Grippers bolt to this piece at the end of a palletizing robot, and it turns with the last reducer's output, whose flat face lies 28 mm above the tool face. That output offers six M10 threads on Ø94, an O-ring of Ø143 mean diameter in its face, and a Ø65 hose tube that stands 4 mm proud; a lip seal between Ø176 and Ø186 should be shielded from hosing, and the fixed case begins 2 mm above the output's face. The tool side follows ISO 9409-1-125 (M10 threads and one 10 H7 pin hole at 30° steps on Ø125, Ø80 centring), with 50 mm clear through the middle, a load of 140 kg up to 100 mm off the axis and 1,220 N m of peak torque; we need 800 a year.

Almost every surface here is round about one axis, so I turn it, then drill and tap it on a mill. 42CrMo4 stands up to grippers being changed on the same threads for years, but it is left bare and polished, so it needs a film of oil against the wash water.

The body is Ø160. At the top it widens to a Ø186 collar, which covers the lip seal and runs 2 mm below the fixed case. The bore is Ø60, with a 5 mm deep seat for the tube.

The six fixing screws go in from the tool side. Their heads sit in 18 mm deep counterbores over 10 mm of metal, so they end 8 mm below the tool face. I turn this ring 15° from the tool's holes: that leaves 7 mm of metal between a counterbore and the nearest thread, where in line there would be under 2.

At 45 kN a screw and a friction of 0.15, the joint holds 6 × 45,000 × 0.15 × 0.047 = 1,900 N m, against 1,220.

The model, in CadQuery:

```python
"""Tool flange."""

import math
import cadquery as cq

HAND_Z = -250
PLAY = 0.04  # off a spigot or pin that slips into its seat
GRIP = 0.03  # on a shaft that is pressed into its hub
PITCH = 1.5
CLEAR = 11
SCREW_R, SCREW_COUNT, SCREW_FIRST = 47, 6, 15
BORE, TUBE = 60, 65
A6_FACE = -222

FLANGE_D, FLANGE_COLLAR, FLANGE_CIRCLE, FLANGE_PILOT = 160, (186, 19), 125, (80, 8)
FLANGE_THICK, FLANGE_GRIP = A6_FACE - HAND_Z, 10


def spun(profile):
    """A profile of (r, z) as a solid round the Z axis."""
    return cq.Workplane("XZ").polyline(profile).close().revolve(360, (0, 0), (0, 1))


def flange_profile():
    (collar, step), (pilot, deep), top = FLANGE_COLLAR, FLANGE_PILOT, FLANGE_THICK
    seat = (TUBE + GRIP + PLAY) / 2
    return [
        (pilot / 2 + 1, 0), (FLANGE_D / 2 - 1, 0), (FLANGE_D / 2, 1), (FLANGE_D / 2, step),
        (collar / 2 - 2, step), (collar / 2, step + 2), (collar / 2, top - 0.5), (collar / 2 - 0.5, top),
        (seat + 0.5, top), (seat, top - 0.5), (seat, top - 5), (BORE / 2, top - 5),
        (BORE / 2, deep), (pilot / 2, deep), (pilot / 2, 1),
    ]


def drilled(d, depth):
    """A drilled hole with its conical end, going up from z = 0."""
    r = d / 2
    return spun([(0, 0), (r, 0), (r, depth), (0, depth + r * math.tan(math.radians(20)))])


def tapped(d, depth):
    """A threaded hole at its major diameter, with the drill hole under the thread."""
    thread = cq.Workplane("XY").circle(d / 2).extrude(depth)
    return thread.union(drilled(d - PITCH, depth + 2.5 * PITCH))


profile = flange_profile()

# carrier screws: flat-bottomed counterbores and clearance holes
screws = cq.Workplane("XY").polarArray(SCREW_R, SCREW_FIRST, 360, SCREW_COUNT)
counterbores = screws.circle(17.5 / 2).extrude(FLANGE_THICK - FLANGE_GRIP)
clearance = screws.circle(CLEAR / 2).extrude(FLANGE_THICK + 1)

# tool circle: eleven threads and a pin
thread = tapped(10, 16).val()
threads = (
    cq.Workplane("XY")
    .polarArray(FLANGE_CIRCLE / 2, 30, 300, 11)
    .eachpoint(lambda loc: thread.moved(loc))
)
pin = drilled(10, 14).translate((FLANGE_CIRCLE / 2, 0, 0))

result = spun(profile).cut(counterbores).cut(clearance).cut(threads).cut(pin)
```
